- Carries the user's load on a linear slide, past a fixed cover that runs over its middle.
- Datum: centre of the carriage's flat top, which is 33.8 mm wide and 43 mm long, with a key 10 mm wide and 1 mm high along the travel.
- Carriage threads: four M4 on 20 mm (along) by 25 mm.
- End caps on both ends of the carriage, 43 mm apart, stand 1.1 mm above the datum.
- Cover: 39 mm wide, underside 7 mm above the datum, highest point 9.8 mm.
- Fixed rail strips lie 2.3 mm below the datum, on both sides.
- Load plate: flat, four M4 on 25 mm (along) by 49 mm.
- A sensor flag fixes to either side with two M2.5 screws, 8 mm apart.
- Loads: 900 N down; 134 N m in roll.
- Light weight wanted; 1,000 a year.

The load plate has to clear a cover that the table can't pass through, so the table is a shallow U: a floor under the cover and a wing on each side. The floor is 6.2 mm thick, 0.8 mm short of the cover. The wings stand 42 mm apart, 1.5 mm clear on each side, and rise to 12 mm, which puts the load plate 2.2 mm over the cover's highest point.

Roll is the hard case. 134 N m across 49 mm pulls one wing up with 2.73 kN, 12 mm outside the carriage screws. At their counterbores 25 mm of full floor is left: 32800 / (25 x 6.2² / 6) = 205 MPa, within what 6061-T6 bears.

Each wing is 7 mm wide and takes M4 threads 8 mm deep. A keyway of 10.1 mm sets the table square to the travel. It is milled, with both wing tops faced in one pass so that the load plate sits flat, and then anodised.

CAD program (FreeCAD, mm):

```python
"""Table. x runs along the travel; z = 0 lies 8.5 below the datum, the carriage's flat top."""

import math
import FreeCAD as App
import Part
from FreeCAD import Vector

PITCH = {2.5: 0.45, 3: 0.5, 4: 0.7}
TAP_DRILL = {2.5: 2.05, 3: 2.5, 4: 3.3}
CLEARANCE = {2.5: 2.9, 3: 3.4, 4: 4.5}
MOUTH = 0.2  # chamfer of tapped holes
DRILL_POINT = 118
EDGE_BREAK = 0.2
BLOCK_TOP = 8.5
KEY_W = 10
TABLE_SCREW_PITCH = (20, 25)
TABLE_L, TABLE_W = 40, 56
TABLE_TOP, WING_TOP, WING_W = 14.7, 20.5, 7
LOAD_PITCH, LOAD_THREAD = (25, 49), 8  # M4, for the user's load
FLAG_PITCH, FLAG_Z, FLAG_THREAD = 8, 12, 4  # M2.5, for an optional sensor flag
TABLE_CBORE_D, TABLE_CBORE_DEPTH = 7.5, 4.2
KEYWAY_PLAY, KEYWAY_DEPTH = 0.1, 1.2
UP = Vector(0, 0, 1)
SIDES = (-1, 1)


def grid(pitch, middle=0):
    return [(middle + i * pitch[0] / 2, j * pitch[1] / 2) for i in SIDES for j in SIDES]


def mirrored(half):
    """The whole outline from its +y half."""
    return half + [(-y, z) for y, z in reversed(half)]


def at(x, y, z, facing):
    """The mouth of a hole, or the seat of a screw: its z points out of the work."""
    return App.Placement(Vector(x, y, z), App.Rotation(UP, facing))


TABLE_SCREWS = grid(TABLE_SCREW_PITCH)
LOAD_HOLES = grid(LOAD_PITCH)
FLAG_X = [s * FLAG_PITCH / 2 for s in SIDES]


def point_length(d):
    return d / 2 / math.tan(math.radians(DRILL_POINT / 2))


def under_thread(m):
    """How far the tap drill runs on below a blind thread."""
    return 2 * PITCH[m]


def tapped_hole(m, depth, mouth=MOUTH):
    core, drilled = TAP_DRILL[m], depth + under_thread(m)
    point = point_length(core)
    countersink = Part.makeCone(m / 2, m / 2 + mouth, mouth, Vector(0, 0, -mouth))
    thread = Part.makeCylinder(m / 2, depth - mouth, Vector(0, 0, -depth))
    drill = Part.makeCylinder(core / 2, drilled - depth, Vector(0, 0, -drilled))
    tip = Part.makeCone(0, core / 2, point, Vector(0, 0, -drilled - point))
    return countersink.fuse(thread).fuse(drill).fuse(tip)


keyway = (KEY_W + KEYWAY_PLAY) / 2
half = [(keyway, BLOCK_TOP + KEYWAY_DEPTH), (keyway, BLOCK_TOP), (TABLE_W / 2, BLOCK_TOP), (TABLE_W / 2, WING_TOP), (TABLE_W / 2 - WING_W, WING_TOP), (TABLE_W / 2 - WING_W, TABLE_TOP)]
outline = [Vector(-TABLE_L / 2, y, z) for y, z in mirrored(half)]
table = Part.Face(Part.makePolygon(outline + outline[:1])).extrude(Vector(TABLE_L, 0, 0))
table = table.makeChamfer(EDGE_BREAK, [e for e in table.Edges if e.CenterOfMass.z > WING_TOP - 0.01])

for x, y in TABLE_SCREWS:
    hole = Part.makeCylinder(CLEARANCE[4] / 2, TABLE_TOP - BLOCK_TOP, Vector(x, y, BLOCK_TOP))
    cbore = Part.makeCylinder(TABLE_CBORE_D / 2, TABLE_CBORE_DEPTH, Vector(x, y, TABLE_TOP - TABLE_CBORE_DEPTH))
    table = table.cut(hole.fuse(cbore))

for x, y in LOAD_HOLES:
    hole = tapped_hole(4, LOAD_THREAD)
    hole.Placement = at(x, y, WING_TOP, UP)
    table = table.cut(hole)

for x in FLAG_X:
    for s in SIDES:
        hole = tapped_hole(2.5, FLAG_THREAD)
        hole.Placement = at(x, s * TABLE_W / 2, FLAG_Z, Vector(0, s, 0))
        table = table.cut(hole)

result = table
Part.show(result)
```
